- Top of a drone motor's outer rotor. It joins magnets and steel ring to shaft and propeller at up to 0.69 N m and 14,000 rpm.
- Heights in mm from the motor's mounting face.
- The steel ring, 37.3 outside and 34.3 inside, ends at 24 and is bonded on concentrically.
- Inside the ring are 14 magnets, 6 wide and 1.4 thick, with their tops at 22.5. They need even spacing and a stop while the glue sets.
- The fixed stator is 31 in diameter up to 22.5; its windings reach 24.9.
- The shaft has a 5.02 press seat and a collar that ends at 25.4.
- The propeller sits at 31, on a 16 mm hub.
- Cooling air must pass through.
- 12,000 a year.

Concentricity matters most, so the bore and the ring's spigot are turned in one chucking. 7075 aluminium is light and strong enough for thin spokes; it is anodised against weather.

The spigot is 34.26 mm, which leaves 0.02 mm a side for glue, and its 32.6 mm bore clears the stator by 0.8 mm. Its lower end is milled into a comb, 2 mm deep, with fourteen gaps of 6.1 mm. Each magnet is pushed up into a gap until it meets the floor at 22.5, so the comb sets both pitch and height.

The web starts at 25.4, on the shaft's collar and 0.5 mm above the windings. Twelve windows leave spokes 1.3 mm wide. At peak torque each carries 3.5 N at its outer end, and over 8.8 mm that gives about 35 MPa at the root, which is low for this alloy. The 14 mm hub rises to 31 as the propeller's seat.

The part in CadQuery (millimetres):

```python
"""Motor bell."""

import math
import cadquery as cq

BELL_D = 37.3
SEAT_D = 14
SEAT_Z = 31
RIM_Z = 24
RIM_TOP = 26.6
HUB_Z = 28.5
CROWN_D = 32.8
SPOKES, SPOKE_W, WINDOW_IN, WINDOW_OUT = 12, 1.3, 7.4, 16.2
STATOR_H = 15
STATOR_Z = 7.5
POLES = 14
MAGNET_W = 6
RING_T = 1.5
GLUE_GAP = 0.02
COMB_H, COMB_GAP = 2, MAGNET_W + 0.1  # the bell's teeth, which space the magnets
SHAFT_D = 5
WEB_Z, SPIGOT_BORE, LEAD_IN = 25.4, 32.6, 0.3
STATOR_TOP = STATOR_Z + STATOR_H
SPIGOT_END = STATOR_TOP - COMB_H
RING_BORE = BELL_D - 2 * RING_T


def belt(circles):
    """The outline of a taut line that runs anticlockwise round circles (x, y, r); a negative r is a hollow of the outline."""
    runs = []
    for (x0, y0, r0), (x1, y1, r1) in zip(circles, circles[1:] + circles[:1]):
        heading = math.atan2(y1 - y0, x1 - x0) - math.asin((r1 - r0) / math.hypot(x1 - x0, y1 - y0))
        out_x, out_y = math.sin(heading), -math.cos(heading)
        runs.append(((x0 + out_x * r0, y0 + out_y * r0), (x1 + out_x * r1, y1 + out_y * r1)))
    outline = cq.Workplane("XY").moveTo(*runs[0][0])
    for (_, end), (onward, _) in zip(runs, runs[1:] + runs[:1]):
        outline = outline.lineTo(*end).tangentArcPoint(onward, relative=False)
    return outline.close()


def bell_window():
    """One of the openings between the spokes, about the x axis."""
    half, r = math.pi / SPOKES, 1.1
    apex, off = SPOKE_W / 2 / math.sin(half), SPOKE_W / 2 + r
    turn = half - math.asin(off / (WINDOW_OUT - r))
    x, y = (WINDOW_OUT - r) * math.cos(turn), (WINDOW_OUT - r) * math.sin(turn)
    return belt([(x, -y, r), (x, y, r), (WINDOW_IN + r, 0, (WINDOW_IN + r - apex) * math.sin(half))])


bore, spigot, c = SHAFT_D / 2, RING_BORE / 2 - GLUE_GAP, LEAD_IN
bell = (
    cq.Workplane("XZ")
    .polyline([
        (bore, WEB_Z + c), (bore + c, WEB_Z), (SPIGOT_BORE / 2, WEB_Z), (SPIGOT_BORE / 2, SPIGOT_END), (spigot - c, SPIGOT_END), (spigot, SPIGOT_END + c),
        (spigot, RIM_Z), (BELL_D / 2, RIM_Z), (BELL_D / 2, RIM_TOP - 1), (BELL_D / 2 - 1, RIM_TOP), (CROWN_D / 2, RIM_TOP),
        (SEAT_D / 2, HUB_Z), (SEAT_D / 2, SEAT_Z - c), (SEAT_D / 2 - c, SEAT_Z), (bore, SEAT_Z)])
    .close()
    .revolve(360, (0, 0, 0), (0, 1, 0))
)

window = bell_window().extrude(SEAT_Z - WEB_Z).translate((0, 0, WEB_Z))
for i in range(SPOKES):
    bell = bell.cut(window.rotate((0, 0, 0), (0, 0, 1), i * 360 / SPOKES))

# a gap for each magnet, which is pushed up against its floor
gaps = (
    cq.Workplane("XY")
    .workplane(offset=SPIGOT_END)
    .polarArray(SPIGOT_BORE / 2, 0, 360, POLES)
    .rect(2 * RING_T, COMB_GAP)
    .extrude(COMB_H)
)
bell = bell.cut(gaps)

result = bell
```
